On a humanoid's right leg this bracket hangs the ankle's roll drive behind the joint, from the flat end of the shin. Taking that end as z = 0, with z down, y rearward and x outward, the ankle's axes cross at z = 50.35; the shin has M4 threads at (9, 14), (9, −14), (−10, −14) and (−10, 5) and pegs of 4 × 3 mm at (−2, −22) and (−15, 14), while the drive's front face stands at y = 55 with a forward boss of 50 × 6.5 and nine M3 threads on a 75 circle, one straight below its axis. A cage on the drive's output starts at y = 48 and rolls 37° each way beneath the shin, its corners at a radius of 43, and the worst load is 30 N m about the lateral ankle axis together with 177 N; twenty are built a year, for indoor use.

Two flat faces at a right angle, and 20 a year: I saw the blank from 4 inch angle of 6061-T6, 6.35 mm thick, and mill each leg's outline.

The upper leg's underside is then at 50.35 − 6.35 = 44 mm from the roll axis, 1 clear of the cage's corners. The rear leg's front face stands at y = 48.65, just behind the cage.

The rear leg is 83.6 wide round a 50.3 bore for the boss. The upper one narrows to 39 under the shin. Its weakest line runs through the rear screw and peg: about 34 mm of metal remain there, or 228 mm³. With 30 + 177 × 0.05 = 39 N m that gives 170 MPa, against a yield of about 275.

All screws are countersunk, since the cage passes close by. The peg holes are 4.4 mm: the pegs locate, and the screws carry.

CAD program (build123d, mm):

```python
"""Right ankle bracket."""

import math
from functools import cache
from build123d import *

LINK = 220  # upper arm, thigh and shin, from axis to axis
BODY_L = 27
RIB_CIRCLE = 75
FLANGE_FACE = 7
HALF = BODY_L / 2
CHEEK_T = 6
CHEEK = HALF + CHEEK_T
SPAR_IN, SPAR_T = HALF + FLANGE_FACE, 6
SPAR_OUT = SPAR_IN + SPAR_T
STEP = SPAR_OUT - CHEEK  # each link sets the next module so much further out
CLEAR = {2: 2.4, 2.2: 2.4, 3: 3.4, 4: 4.5}
SINK = {2.2: 4.4, 3: 6.8, 4: 9}  # for countersunk heads
ROLL_FACE = 55  # from a pitch axis to the front face of its roll module
CROSS_Z = 15
ANGLE_T = 6.35  # wall of the 4 x 4 inch angle
SHIN_END = LINK - 44 - ANGLE_T
SHIN_SCREWS_Y = 14
SHIN_INSERT_Z = -3
SEAT_R, SEAT_BORE, CORNER_ROUND = 41.8, 50.3, 3
SEAT_ANGLES = range(-160, 161, 40)
ANKLE_LEG = ((-29, CHEEK, 5), (8, CHEEK, 8), (40, SEAT_R, 8), (ROLL_FACE, SEAT_R))  # y, half width
SHIN_PEGS, SHIN_PEG = ((-22, 5), (14, -8)), (4, 3)  # y, z on the shin's end: they locate the ankle bracket
SUBTRACT = Mode.SUBTRACT
FROM_BOTTOM = (Align.CENTER, Align.CENTER, Align.MIN)
SIDE_VIEW = Plane((0, 0, 0), x_dir=(0, 0, 1), z_dir=(0, 1, 0))  # sketches in (z, x), extruded along y


def polar(r, angle):
    return r * math.cos(math.radians(angle)), r * math.sin(math.radians(angle))


def circle_of(d, angles, turn=0, centre=(0, 0)):
    return [(centre[0] + x, centre[1] + y) for x, y in (polar(d / 2, a + turn) for a in angles)]


def round_corners(sketch, corners):
    """Fillets the corners (x, y, r) of the sketch in hand."""
    for x, y, r in corners:
        fillet(sketch.vertices().sort_by_distance((x, y, 0))[0], r)


def outline(*corners):
    """A polygon of corners (x, y) or (x, y, radius)."""
    with BuildSketch() as sketch:
        Polygon(*[c[:2] for c in corners], align=None)
        round_corners(sketch, [c for c in corners if len(c) > 2])
    return sketch.sketch


def about_y(*corners):
    return list(corners) + [(-c[0], *c[1:]) for c in corners[::-1]]


def oblong(x0, x1, y0, y1, r=0):
    return outline(*[(x, y, r) if r else (x, y) for x, y in ((x0, y0), (x1, y0), (x1, y1), (x0, y1))])


def slab(sketch, z0, z1, mode=Mode.ADD, plane=Plane.XY):
    return extrude(plane.offset(z0) * sketch, amount=z1 - z0, dir=plane.z_dir, mode=mode)


def posts(points, d, z0, z1, plane=Plane.XY, mode=Mode.ADD):
    with Locations(*[plane.location * Pos(x, y, min(z0, z1)) for x, y in points]):
        Cylinder(d / 2, abs(z1 - z0), align=FROM_BOTTOM, mode=mode)


def holes(points, d, z0, z1, plane=Plane.XY):
    posts(points, d, z0, z1, plane, SUBTRACT)


def countersunk(points, face, through, plane=Plane.XY, size=3):
    holes(points, CLEAR[size], face, through, plane)
    flip = Rot(0, 0, 0) if through > face else Rot(180, 0, 0)
    with Locations(*[plane.location * Pos(x, y, face) * flip for x, y in points]):
        Cone(SINK[size] / 2, 1, SINK[size] / 2 - 1, align=FROM_BOTTOM, mode=SUBTRACT)


SHIN_SCREWS = [(side * SHIN_SCREWS_Y, CROSS_Z + 1) for side in (1, -1)]
SHIN_INSERTS = [(y, SHIN_INSERT_Z) for y in (-SHIN_SCREWS_Y, SHIN_SCREWS_Y - 9)]


def seat_outline(reach):
    """In (z, x): the plate that a roll module is screwed to, reach from the corner."""
    with BuildSketch() as sketch:
        add(oblong(0, reach, -SEAT_R, SEAT_R))
        with Locations((reach, 0)):
            Circle(SEAT_R)
    return sketch.sketch


def seat_holes(reach, thickness, angles=SEAT_ANGLES):
    holes([(reach, 0)], SEAT_BORE, ROLL_FACE - thickness, ROLL_FACE, SIDE_VIEW)
    countersunk(circle_of(RIB_CIRCLE, angles, centre=(reach, 0)), ROLL_FACE - thickness, ROLL_FACE, SIDE_VIEW)


ANKLE_REACH = LINK - SHIN_END
ANKLE_SCREWS = [(z - STEP, y) for y, z in SHIN_SCREWS] + [(z - STEP, y) for y, z in SHIN_INSERTS]
ANKLE_PEGS, ANKLE_PEG_HOLE = [(STEP - z, y) for y, z in SHIN_PEGS], SHIN_PEG[0] + 0.4


def ankle_leg_outline():
    return outline(*about_y(*[(c[1], c[0], *c[2:]) for c in ANKLE_LEG]))


@cache
def make_left_ankle_bracket():
    """z = 0 on the shin's end; x points inward on the left leg."""
    screws = [(-x, y) for x, y in ANKLE_SCREWS]
    with BuildPart() as piece:
        slab(ankle_leg_outline(), 0, ANGLE_T)
        slab(seat_outline(ANKLE_REACH), ROLL_FACE - ANGLE_T, ROLL_FACE, plane=SIDE_VIEW)
        fillet(piece.edges().filter_by(Axis.X).sort_by_distance((0, ROLL_FACE, 0))[0], CORNER_ROUND)
        seat_holes(ANKLE_REACH, ANGLE_T)
        countersunk(screws, ANGLE_T, 0, size=4)
        holes(ANKLE_PEGS, ANKLE_PEG_HOLE, 0, ANGLE_T)
    return piece.part


part = make_left_ankle_bracket()
about = Plane.YZ

with BuildPart() as piece:
    mirror(part, about)

result = piece.part
```
